A small quadcopter needs a cover over its electronics that also holds camera and video antenna. Datum: centre of the cover's underside, z up, front toward -y.

- Thread-forming 2 mm screws enter from below at (0, ±18) and (±18, 0), reaching z = 4.4. A 3 mm tube round each presses on the cover.
- Propellers sweep 64 mm discs about (±35, ±35), from z = -3 to 6.
- The camera is 14 x 14 x 6 mm with an M2 thread in each side. Its 11.4 mm lens reaches 10.7 mm ahead of the threads' axis. It tilts from level to 45 degrees up and stays where set.
- The antenna is a stub 10.8 mm across and 14 long, its foot chamfered 2.5 mm, with a cable from the foot. It goes in and out by hand.
- Spare camera and antenna leads lie coiled inside.
- Upside down, the craft rests on the cover, with the blades at least 15 mm lower than its high points.
- Height: at most 38 mm. Fifty a year, no tooling.

The propellers decide the base: a 31 mm square with a corner forward. Its flat sides then pass the blades at 49.5 - 32 - 15.5 = 2 mm. I sinter it in PA12, which needs no tooling and takes formed threads. The underside is an open tray, which frees the powder and holds the coiled leads. Only the four 1.7 mm pilot holes are drilled.

Cheeks 14.2 mm apart close on the 14 mm camera when its screws are tightened, and friction holds the angle. Shoulders stop the case at 50 degrees up.

The brows beside the lens rise to 26 mm and the rear horn to 28.5 mm, so the craft rests on them and the blades stay 20 mm lower.

The antenna's cup has a saddle in front and two sprung fingers behind. They thin from about 1.4 to 0.8 mm toward their tips, to bend evenly, and give by 0.45 mm. I estimate 4 N to pull the antenna out; print tolerance can lower that, so it must be tested.

CAD program (FreeCAD, mm):

```python
"""Canopy."""

import FreeCAD as App
import Part
from FreeCAD import Vector
from math import cos, radians, sin, sqrt

SCREW_HOLE = 2.3
STACK_PITCH, STACK_TURN, BOARD_SIDE = 25.5, 45, 31
PILLAR_SEAT_D = 3.2
PILLAR_HEAD = 0.6
LEAD_IN = 0.2
M2_PILOT = 1.7
PILOT_DEPTH = 5.4
BASE_T, BASE_R, BASE_EDGE_R, WALL = 5, 2.8, 0.6, 1.4
HOOD = [  # height, front y, five points (x, y) of the left flank, rear y
    (4, -17, (6.5, -13.8), (10.9, -7.8), (14, -0.9), (15.7, 5), (8.9, 12.3), 16),
    (8.7, -18.2, (7, -15.2), (11.2, -8.1), (13.6, -0.9), (14.4, 4.9), (8.5, 11.8), 14.5),
    (13.7, -18.4, (7.3, -15.6), (11.4, -8.3), (12.8, -1), (12.8, 4.7), (7.2, 10), 12.9),
    (18.7, -17.4, (6.7, -14.6), (10.7, -8.4), (11.6, -1.5), (10.7, 3.7), (6, 8.2), 10.6),
    (22.7, -14.6, (5.7, -12.4), (8.8, -7.6), (9.7, -2.4), (8.5, 2), (4.5, 5.2), 6.8),
    (25.4, -10.6, (3.8, -9.3), (5.8, -6.6), (6.4, -3.3), (5.4, -0.3), (2.8, 1.6), 2.4),
    (26.6, -6.6, (1.2, -6.2), (1.9, -5.3), (2.1, -4.3), (1.8, -3.3), (1, -2.6), -2.3)]
HOOD_INSIDE = (0.88, 0.92)  # the inside's share of the outside, across and up
HORN_ROOT, HORN_LEAN, HORN_BLEND = (0, 3.5, 14.2), 50, 4
HORN = [  # distance along it, half width, underside, ridge
    (-4, 4, -5, 4), (0, 8, -7.5, 7.2), (4, 7.6, -7.3, 6.4), (8, 5.9, -5.8, 4.4), (12, 4.3, -3.8, 3.3),
    (16, 3.1, -2.5, 2.6), (19, 2.7, -2.2, 2), (20.6, 2.1, -1.7, 1.4), (21.3, 1.1, -0.8, 0.6)]
CHEEK_X, SCOOP_Y, SCOOP_R = 10.6, 3.6, 2.4
BOSS_D, BOSS_X, RECESS_D, RECESS_FLOOR_D, RECESS_X = 12, 11.2, 9, 4.6, 8.8
WINDOW = [(6, -1), (10.8, -1), (13.9, -3.2), (15.3, 1.4), (13.4, 3.2), (6, 3.2)]
WINDOW_H = 6.2
SLOT, SLOT_END_Y, SLOT_LIP_R = [(6.6, -22), (6.5, -14), (5.7, -8), (3.3, -2.6)], -0.4, 0.8
BROW = [(6, -9.4, 6.2), (7.2, -12.4, 9.4), (7.4, -13.4, 13.5), (7.3, -12.6, 17.6), (7.1, -10.2, 21), (6.6, -6.4, 23.6), (6.2, -2, 24.4), (6.4, 1.9, 23.2), (6.2, 3.4, 19)]
BROW_D, BROW_BLEND = 4, 2
BAY_W, BAY_FRONT, BAY_BACK, BAY_CORNER_R = 14.2, -10.8, 9, 2
SHOULDER_W, SHOULDER_L, SHOULDER_T = 2.4, 2.2, 2.5  # the camera's upper stops
CUP_D, CUP_L, CUP_DEPTH, COAX_HOLE = 14.2, 9, 7, 4
CUP_BORE, CUP_LEAD_IN, SLIT, SADDLE_ARC, FINGER_ARC, FINGER_TIP_ARC = 11.3, 3.2, 0.8, 70, 75, 15  # arcs to each side of the middle
FINGER_RELIEF = 0.9
PIVOT_Y = -2
PIVOT_H = 12.3
TILT_UP = 50
CAMERA_W = 14
CAMERA_DEPTH = 6
ANTENNA_D, ANTENNA_L, ANTENNA_TIP, ANTENNA_LEAN = 10.8, 14, (0, 23.2, 18.7), 42
ANTENNA_CONE, ANTENNA_GRIP = 2.5, 0.45
STACK_R = STACK_PITCH / sqrt(2)
STACK_HOLES = [(0, -STACK_R), (STACK_R, 0), (0, STACK_R), (-STACK_R, 0)]
X, Z = Vector(1, 0, 0), Vector(0, 0, 1)


def leaning(origin, lean):
    """A plane whose normal leans backward from upright by this angle."""
    return App.Placement(Vector(*origin), App.Rotation(X, -lean))


ANTENNA_FOOT = leaning(ANTENNA_TIP, ANTENNA_LEAN) * App.Placement(Vector(0, 0, -ANTENNA_L), App.Rotation())


def on_foot(shape):
    """The shape, moved from the origin to the antenna's foot."""
    return shape.transformed(ANTENNA_FOOT.toMatrix())


def closed_curve(points):
    """A smooth wire through points that run evenly round it."""
    curve = Part.BSplineCurve()
    curve.interpolate(Points=points, PeriodicFlag=True, Parameters=[float(i) for i in range(len(points) + 1)])
    return Part.Wire([curve.toShape()])


def smooth_loft(sections):
    return Part.makeLoft(sections, True, False, False, 8)


def hood_sections(across=1, up=1):
    """The hood's level sections; shrunk toward the pivot's plumb line, they bound its inside."""
    outlines = [(z, [(0, front), *flank, (0, rear), *((-x, y) for x, y in flank[::-1])]) for z, front, *flank, rear in HOOD]
    return [closed_curve([Vector(x * across, PIVOT_Y + (y - PIVOT_Y) * across, z * up) for x, y in outline]) for z, outline in outlines]


def horn_sections():
    root = leaning(HORN_ROOT, HORN_LEAN)
    return [closed_curve([root.multVec(Vector(half * sin(radians(a)), ((ridge - under) * cos(radians(a)) - ridge - under) / 2, along)) for a in range(0, 360, 45)])
            for along, half, under, ridge in HORN]


def rounded_box(width, length, height, radius):
    """A box with rounded upright edges, centred on the floor."""
    box = Part.makeBox(width, length, height, Vector(-width / 2, -length / 2, 0))
    return box.makeFillet(radius, [e for e in box.Edges if e.BoundBox.ZLength > height / 2])


def sector(radius, heading, half_angle, height):
    """A wedge of a cylinder that stands on top of the antenna's cone."""
    wedge = Part.makeCylinder(radius, height, Vector(0, 0, ANTENNA_CONE), Z, 2 * half_angle)
    return wedge.rotated(Vector(0, 0, 0), Z, heading - half_angle)


# the hood's inside: a 14 mm nano camera's bay between the cheeks
room = smooth_loft(hood_sections(*HOOD_INSIDE))
for side in (1, -1):
    room = room.cut(Part.makeBox(BOARD_SIDE, BOARD_SIDE, BOARD_SIDE, Vector(side * (BAY_W + BOARD_SIDE) / 2 - BOARD_SIDE / 2, SCOOP_Y + WALL - BOARD_SIDE, 0)))
# at the steepest tilt the case's flat back lies on a shoulder of each cheek
case = leaning((0, PIVOT_Y, PIVOT_H), TILT_UP - 90)
for side in (1, -1):
    shoulder = Part.makeBox(2 * SHOULDER_W, SHOULDER_L, SHOULDER_T, Vector(side * BAY_W / 2 - SHOULDER_W, CAMERA_W / 2 - SHOULDER_L, -CAMERA_DEPTH / 2 - SHOULDER_T))
    room = room.cut(shoulder.transformed(case.toMatrix()))

# upside down, the craft rests on the horn and the brows; the horn also guards the antenna
canopy = smooth_loft(hood_sections()).fuse(smooth_loft(horn_sections()))
horn, hood = sorted([f for f in canopy.Faces if not isinstance(f.Surface, Part.Plane)], key=lambda f: f.Area)[-2:]
canopy = canopy.makeFillet(HORN_BLEND, [e for e in hood.Edges if any(e.isSame(other) for other in horn.Edges)])

# a brow runs up beside the lens and over the top
for side in (1, -1):
    curve = Part.BSplineCurve()
    curve.interpolate([Vector(side * x, y, z) for x, y, z in BROW])
    brow = curve.toShape()
    start = brow.FirstParameter
    profile = Part.Circle(brow.valueAt(start), brow.tangentAt(start), BROW_D / 2)
    canopy = canopy.fuse(Part.Wire([brow]).makePipeShell([Part.Wire([profile.toShape()])], True, False))
    hood = max(canopy.Faces, key=lambda f: f.Area)
    canopy = canopy.makeFillet(BROW_BLEND, max(hood.Wires, key=lambda w: side * w.CenterOfMass.x).Edges)

# lens slot, with a rounded lip
points = [Vector(x, y, 0) for x, y in [*SLOT, (0, SLOT_END_Y), *((-x, y) for x, y in SLOT[::-1])]]
lip = Part.BSplineCurve()
lip.interpolate(points)
slot = Part.Face(Part.Wire([lip.toShape(), Part.LineSegment(points[-1], points[0]).toShape()]))
canopy = canopy.cut(slot.extrude(Vector(0, 0, BOARD_SIDE)))
slot_edges = [e for f in canopy.Faces if isinstance(f.Surface, Part.SurfaceOfExtrusion) for e in f.Edges]
canopy = canopy.makeFillet(SLOT_LIP_R, [e for e in slot_edges if e.CenterOfMass.z > BASE_T and e.Length > SLOT_LIP_R * 10])

# a scoop in each flank leaves a flat cheek and clears the way to the camera's screw
for side in (1, -1):
    scoop = rounded_box(BOARD_SIDE, BOARD_SIDE, BOARD_SIDE, SCOOP_R)
    canopy = canopy.cut(scoop.translated(Vector(side * (CHEEK_X + BOARD_SIDE / 2), SCOOP_Y - BOARD_SIDE / 2, 0)))
canopy = canopy.cut(room)

# an upturned tray with a post in each corner
base = rounded_box(BOARD_SIDE, BOARD_SIDE, BASE_T, BASE_R)
base = base.makeFillet(BASE_EDGE_R, [e for e in base.Edges if e.CenterOfMass.z > BASE_T - 0.01])
base = base.rotated(Vector(0, 0, 0), Z, STACK_TURN)
inside = BOARD_SIDE - 2 * WALL
hollow = Part.makeBox(inside, inside, BASE_T - WALL, Vector(-inside / 2, -inside / 2, 0)).rotated(Vector(0, 0, 0), Z, STACK_TURN)
for x, y in STACK_HOLES:
    hollow = hollow.cut(Part.makeCylinder(BASE_R, BASE_T, Vector(x, y, 0)))
base = base.cut(hollow)
bay = rounded_box(BAY_W, BAY_BACK - BAY_FRONT, BASE_T, BAY_CORNER_R)
base = base.cut(bay.translated(Vector(0, (BAY_FRONT + BAY_BACK) / 2, 0)))
canopy = canopy.fuse(base)

# antenna cup
canopy = canopy.fuse(on_foot(Part.makeCylinder(CUP_D / 2, CUP_L, Vector(0, 0, CUP_DEPTH - CUP_L))))

# pivot bosses, with a dished recess for each screw's head
for side in (1, -1):
    foot = Vector(side * RECESS_X, PIVOT_Y, PIVOT_H)
    canopy = canopy.fuse(Part.makeCone(BOSS_D / 2 + 0.6, BOSS_D / 2 - 1, BOSS_X - RECESS_X, foot, X * side))
    canopy = canopy.cut(Part.makeCone(RECESS_FLOOR_D / 2, RECESS_D / 2, BOSS_X - RECESS_X, foot, X * side))
canopy = canopy.cut(Part.makeCylinder(SCREW_HOLE / 2, 2 * BOSS_X, Vector(-BOSS_X, PIVOT_Y, PIVOT_H), X))

# side windows
for side in (1, -1):
    window = Part.makePolygon([Vector(side * x, y, 0) for x, y in WINDOW + WINDOW[:1]])
    canopy = canopy.cut(Part.Face(window).extrude(Vector(0, 0, WINDOW_H)))

# the antenna's seat, with a saddle in front and a pad on each finger's tip
seat = Part.makeCone(CUP_BORE / 2 - ANTENNA_CONE, CUP_BORE / 2, ANTENNA_CONE)
seat = seat.fuse(Part.makeCylinder(CUP_BORE / 2, ANTENNA_L + 2 - ANTENNA_CONE, Vector(0, 0, ANTENNA_CONE)))
canopy = canopy.cut(on_foot(seat))
# the fingers taper on the inside, so that they bend evenly
canopy = canopy.cut(on_foot(Part.makeCylinder(ANTENNA_D / 2, CUP_DEPTH - ANTENNA_CONE, Vector(0, FINGER_RELIEF, ANTENNA_CONE))))
for heading, arc, bore in ((-90, SADDLE_ARC, ANTENNA_D), (90, FINGER_TIP_ARC, ANTENNA_D - 2 * ANTENNA_GRIP)):
    pad = sector((CUP_BORE + CUP_D) / 4, heading, arc, CUP_DEPTH - ANTENNA_CONE)
    pad = pad.cut(Part.makeCylinder(bore / 2, CUP_DEPTH + 1))
    canopy = canopy.fuse(on_foot(pad))
canopy = canopy.cut(on_foot(Part.makeCone(ANTENNA_D / 2 - ANTENNA_GRIP, CUP_BORE / 2, CUP_LEAD_IN, Vector(0, 0, CUP_DEPTH - CUP_LEAD_IN))))
# a slot frees the fingers from the cup's floor, and a slit parts them
canopy = canopy.cut(on_foot(sector(CUP_D / 2 + SLIT, 90, FINGER_ARC, SLIT)))
canopy = canopy.cut(on_foot(Part.makeBox(SLIT, CUP_D, CUP_DEPTH, Vector(-SLIT / 2, 0, ANTENNA_CONE))))
# the way for the antenna's cable
canopy = canopy.cut(on_foot(Part.makeCylinder(COAX_HOLE / 2, ANTENNA_L, Vector(0, 0, -ANTENNA_L))))

for x, y in STACK_HOLES:
    # pilot holes, in which the stack screws form their threads
    canopy = canopy.cut(Part.makeCylinder(M2_PILOT / 2, PILOT_DEPTH, Vector(x, y, 0)))
    # the pillars' seats
    sink_r = PILLAR_SEAT_D / 2 + LEAD_IN
    canopy = canopy.cut(Part.makeCylinder(PILLAR_SEAT_D / 2, PILLAR_HEAD, Vector(x, y, 0)))
    canopy = canopy.cut(Part.makeCone(sink_r, 0, sink_r, Vector(x, y, 0)))

result = canopy.removeSplitter()
Part.show(result)
```
